Close the lower half of a sander's 230 mm disc in front and underneath, and lead its dust to a hose of 37 mm bore at the machine's rear. Measure from the shaft axis and the abrasive's face.

The cast guard behind the disc is 252 mm wide. Its back wall stands 21.5 mm behind the face and ends 123 mm below the shaft at the user's end, 132.5 mm at the rear. Its side walls end 110 and 95 mm down. Their edges lie 11.5 mm ahead of the face, with M4 threads 120 mm to each side and 69 mm down. A lip stands 3 mm out of the back wall, 3 mm above its lower end, and stops 8 mm short of each side; the tray's floor goes under it.

At full tilt the table's underside runs from 0.5 mm ahead of the face, at shaft height, to 18.4 mm ahead, 42 mm down.

The cover carries only the hose, and comes off for each change of disc. Yearly need: 3,000.

Little force acts here, but the shape joins a plate, a tray and a hose port. Injection moulding in ABS makes them in one piece, with one slide for the port, inside and out. The plate is 2.5 mm thick. Draft thins the tray's walls from that to 1.8 mm at the back, and the port's from 2.9 mm at its root to 1.9 mm at its tip.

The front plate ends 38 mm below the shaft. There the fully tilted table passes it by about 2.5 mm; an edge 7 mm higher would be hit. Two screws hold the plate, so it comes off quickly.

The tray fills the gap under the guard's side walls and reaches to its back wall. Its floor falls 9.5 mm toward the rear, and the port stands at the low end with its bore less than 1 mm above the floor, so little dust stays behind.

The port is 48 mm long and tapers from 37 mm at its root to 36 mm at its tip. A hose starts easily, with 1 mm of play, but only just touches at the root and isn't squeezed there, so a hose clip must hold it.

The port stands on a flat face, which runs on over the front plate's edge to the plate's front. If it ended at the plate's back, 2.5 mm short of that, the port's root would overhang it by 2 mm. That would leave a slit 0.3 mm wide beside the plate's edge, too thin for the steel of a mould.

The part in FreeCAD (millimetres):

```python
"""Dust cover. Front plate and sloping tray under the disc.

Its origin is on the shaft axis, in the face of the guard's back wall, which closes the tray 21.5 mm behind the abrasive's face.
x points from the abrasive toward that wall, y to the machine's rear, z up.
The constants for places along x count from a plane 213.5 mm behind the abrasive's face; GUARD_FLOOR is the back wall's face.
"""

import FreeCAD as App
import Part
from FreeCAD import Vector
from math import hypot, radians, sin, tan

SIDES = (-1, 1)
PLASTIC_DRAFT = 0.6
CLEAR = {4: 4.5, 5: 5.5, 6: 6.6, 8: 9}  # clearance holes, ISO 273
GUARD_BACK = -188
GUARD_WALL = 4
GUARD_HALF = 126
GUARD_FLOOR = GUARD_BACK - GUARD_WALL
CHUTE_FRONT, CHUTE_TOP, CHUTE_ENDS = -225, -38, (-110, -95)  # ends: of the side walls at the user's end and at the rear
PLASTIC_T, TRAY_FLOOR = 2.5, (-123, -132.5)
DISC_PORT_D, DISC_PORT_FACE, DISC_PORT_END = 37, GUARD_HALF + 0.3, 174  # takes a 37 hose
DISC_PORT = (CHUTE_FRONT - PLASTIC_T + DISC_PORT_D / 2 + 0.5, TRAY_FLOOR[1] + DISC_PORT_D / 2 + 0.25)
COVER_SCREWS = [(s * 120, -69) for s in SIDES]


def outline(x, *corners):
    """A closed wire at x through corners (y, z), or (y, z, radius) where one is rounded."""
    points, runs = [Vector(x, c[0], c[1]) for c in corners], []
    for i, (point, corner) in enumerate(zip(points, corners)):
        if len(corner) == 2:
            runs.append([point])
            continue
        a, b = [(points[(i + k) % len(points)] - point).normalize() for k in SIDES]
        half, r = a.getAngle(b) / 2, corner[2]
        middle = (a + b).normalize()
        runs.append([point + a * (r / tan(half)), point + middle * (r / sin(half) - r), point + b * (r / tan(half))])
    edges = []
    for run, following in zip(runs, runs[1:] + runs[:1]):
        if len(run) == 3:
            edges.append(Part.Arc(*run).toShape())
        edges.append(Part.LineSegment(run[-1], following[0]).toShape())
    return Part.Wire(edges)


def lean(depth):
    """How far a drafted face leans over this depth."""
    return abs(depth) * tan(radians(PLASTIC_DRAFT))


def cone(d, start, end):
    """A boss or a cored hole that is d across at its start, and widens toward its end."""
    way = end - start
    return Part.makeCone(d / 2, d / 2 + lean(way.Length), way.Length, start, way)


def tray_floor(above=0, inset=0, shift=0):
    """(y, z) of both ends of the dust tray's sloping underside, or of a line above it.

    shift moves the line up, square to itself, and its ends inward.
    """
    half = GUARD_HALF - inset
    slope = (TRAY_FLOOR[1] - TRAY_FLOOR[0]) / (2 * half)
    middle = sum(TRAY_FLOOR) / 2 + above + shift * hypot(1, slope)
    return [(s * (half - shift), middle + slope * s * (half - shift)) for s in SIDES]


def tray_outline(x, shift=0):
    """The tray's section at x, with each of its faces moved into the plastic by shift."""
    outer, inner = GUARD_HALF - shift, GUARD_HALF - t + shift
    inside = [(y, z, 1 + shift) for y, z in tray_floor(t, t, -shift)]
    return outline(x, *tray_floor(shift=shift), (outer, high - shift), (inner, high - shift),
                   *inside[::-1], (-inner, low - shift), (-outer, low - shift))


t, front = PLASTIC_T, CHUTE_FRONT - GUARD_FLOOR
x, z = DISC_PORT[0] - GUARD_FLOOR, DISC_PORT[1]
low, high = [end - 0.2 for end in CHUTE_ENDS]
slope = lean(front + 0.2)

plate = Part.Face(outline(front, *tray_floor(), (GUARD_HALF, CHUTE_TOP), (-GUARD_HALF, CHUTE_TOP))).extrude(Vector(-t, 0, 0))
for screw_y, screw_z in COVER_SCREWS:
    plate = plate.cut(Part.makeCylinder(CLEAR[4] / 2, t + 2, Vector(front - t - 1, screw_y, screw_z), Vector(1, 0, 0)))

tray = Part.makeLoft([tray_outline(front), tray_outline(-0.2, slope)], True, True)

tip = DISC_PORT_D - 2 * lean(DISC_PORT_END - DISC_PORT_FACE)
port = cone(tip, Vector(x, DISC_PORT_END, z), Vector(x, DISC_PORT_FACE, z))

# the port stands on a flat face, which runs on to the plate's front and leaves no slit beside the plate's edge
corners = [(front - t, TRAY_FLOOR[1]), (front, TRAY_FLOOR[1]), (-0.2, TRAY_FLOOR[1] + slope),
           (-0.2, high - slope), (front, high), (front - t, high)]
points = [Vector(px, DISC_PORT_FACE, pz) for px, pz in corners]
pad = Part.Face(Part.makePolygon(points + points[:1])).extrude(Vector(0, -1, 0))

disc_port_bore = cone(DISC_PORT_D - 6, Vector(x, GUARD_HALF - 2 * PLASTIC_T, z), Vector(x, DISC_PORT_END, z))

result = plate.fuse(tray).fuse(pad).fuse(port).cut(disc_port_bore).removeSplitter()
Part.show(result)
```
